In a solder wire feeder, this gear sits on a stepper motor's 5 mm shaft, which has a flat 2 mm from its axis, and drives a brass gear of module 1 with 57 teeth at a 3:1 reduction. The shafts are 38 mm apart. Measured from the motor's mounting face, the brass teeth lie between 12 and 17 mm, a wall ends at 10 mm, the shaft ends at 22 mm and a lid closes the space at 23 mm. The motor holds at most 0.45 N m and starts and stops for every joint. Fitters must be able to take the gear off; 300 are wanted yearly.

A 3:1 ratio against 57 teeth gives 19, and at module 1 that makes up the 38 mm between the shafts. With 19 teeth a standard 20 degree profile needs no correction against undercut.

The largest tooth force is 0.45 / 0.0095 = 47 N. On 5 mm of shared face the tooth roots see about 47 / (5 × 1 × 0.31) = 30 MPa. Wear matters more, since each pinion tooth meshes three times as often as a tooth of the brass gear, so the pinion is of C45 steel, blackened.

Its teeth are 6 mm wide and cover the brass ones even if it is set slightly outward. A hub, 14 mm across and 5.5 mm long, takes an M3 set screw that bears on the shaft's flat. The blank is turned and reamed to 5.02 mm, then hobbed on that bore so the teeth run true to the shaft.

CAD program (CadQuery, mm):

```python
"""Feed pinion. z = 0 is the hub's free end, 22.5 mm from the motor's mounting face, and z runs toward the motor."""

import math
import cadquery as cq


def sin(degrees):
    return math.sin(math.radians(degrees))


def cos(degrees):
    return math.cos(math.radians(degrees))


FEED_TEETH = (19, 57)
GEAR_FACE = 5
FEED_MODULE = 1
BACKLASH = 0.1
HUB_D = 14
HUB_L = 5.5
HUB_PLAY = 0.02


def gear(module, teeth, backlash, z, width):
    """Involute teeth of 20 degrees, the first on +x."""
    pitch = module * teeth / 2
    base, root, tip = pitch * cos(20), pitch - 1.25 * module, pitch + module
    involute = lambda r: math.degrees(math.tan(math.acos(base / r)) - math.acos(base / r))
    half = lambda r: 90 / teeth - math.degrees(backlash / 2 / pitch) + involute(pitch) - involute(max(r, base))
    spot = lambda r, a: (r * cos(a), r * sin(a))
    foot = max(base, root)
    middle = (foot + tip) / 2
    section = cq.Workplane("XY", origin=(0, 0, z)).moveTo(*spot(root, -half(root)))
    for a in (360 * k / teeth for k in range(teeth)):
        if foot > root:
            section = section.lineTo(*spot(foot, a - half(foot)))
        section = (
            section
            .threePointArc(spot(middle, a - half(middle)), spot(tip, a - half(tip)))
            .threePointArc(spot(tip, a), spot(tip, a + half(tip)))
            .threePointArc(spot(middle, a + half(middle)), spot(foot, a + half(foot)))
        )
        if foot > root:
            section = section.lineTo(*spot(root, a + half(root)))
        section = section.threePointArc(spot(root, a + 180 / teeth), spot(root, a + 360 / teeth - half(root)))
    return section.close().extrude(width)


module = FEED_MODULE
teeth = FEED_TEETH[0]
width = GEAR_FACE + 1
bore = 5 + HUB_PLAY

hub = (
    cq.Workplane("XZ")
    .polyline([(0, 0), (HUB_D / 2, 0), (HUB_D / 2, HUB_L - 0.6), (HUB_D / 2 + 0.6, HUB_L), (0, HUB_L)])
    .close()
    .revolve(360, (0, 0), (0, 1))
)
screw_hole = cq.Workplane("XZ", origin=(0, 0, HUB_L / 2)).circle(3 / 2).extrude(HUB_D / 2)

wheel = (
    gear(module, teeth, BACKLASH, HUB_L, width)
    .union(hub)
    .faces(">Z").workplane()
    .hole(bore)
    .cut(screw_hole)
)

result = wheel
```
